Each of a spraying drone's four legs joins the frame to a skid, splayed outward by 13°. The full aircraft weighs 66.4 kg.

Positions are along the leg, from the skid's axis:
- The skid fitting has a 25.1 mm bore with a ledge at 19 mm. Its M4 bolt crosses at 44 mm, in the plane of the splay.
- A split fitting for a cross brace grips 25 mm at 210.4 mm, with an M4 bolt running fore and aft.
- The frame's socket has a 25 mm bore and a stop at 682.8 mm. Its M4 bolt crosses at 616.8 mm, in the plane of the splay.

A drifting landing at 3 g bends the top by 85 N m, and must not leave the leg bent. Mass counts. Wet fields, fertiliser and washing are normal. Make 1,600 a year.

Bending at the top sets the wall, since the fittings fix the outside at 25 mm. With a 1.2 mm wall the section modulus is 510 mm³, so 85 N m gives 167 MPa. At the upper bolt hole, if the tube carried all of it alone, it would see about 220 MPa. 6061-T6 yields at about 240 MPa, so the leg stays straight, with little to spare.

The tube is sawn 663.8 mm long and stands between ledge and stop, which carry the weight end on; the bolts only hold it in. Three 4.5 mm cross holes are drilled in one jig, which keeps the middle one square to the other two.

There is nothing to weld or bend, and so no heat-softened zone near the top. Anodising protects it from fertiliser.

The model, in FreeCAD:

```python
"""Leg."""

import math
import FreeCAD as App
import Part
from FreeCAD import Vector

DECK = 704  # top of the frame's deck over the floor
WALL = 4
CLEAR_M4 = 4.5
FOAM_D = 50
LEG_D = 25
LEG_SPLAY = 13
BRACE_Z = 230
LEG_WALL = 1.2
TEE_FLOOR = 19
TEE_BOLT = 44
LEG_STOP = 10
LEG_BOLT = 76
SKID_Z = FOAM_D / 2
LEG_REACH = (DECK - WALL - SKID_Z) / math.cos(math.radians(LEG_SPLAY))
BRACE_ALONG = (BRACE_Z - SKID_Z) / math.cos(math.radians(LEG_SPLAY))


def pipe(d, wall, z0, z1, holes):
    """A tube along z; holes: z, and the axis of each cross bolt."""
    tube = Part.makeCylinder(d / 2, z1 - z0, Vector(0, 0, z0))
    tube = tube.cut(Part.makeCylinder(d / 2 - wall, z1 - z0, Vector(0, 0, z0)))
    for z, way in holes:
        axis = Vector(*way)
        tube = tube.cut(Part.makeCylinder(CLEAR_M4 / 2, 2 * d, Vector(0, 0, z) - axis * d, axis))
    return tube


LEG = (LEG_D, LEG_WALL, TEE_FLOOR, LEG_REACH - LEG_STOP, [(TEE_BOLT, (1, 0, 0)), (BRACE_ALONG, (0, 1, 0)), (LEG_REACH - LEG_BOLT, (1, 0, 0))])

result = pipe(*LEG)
Part.show(result)
```
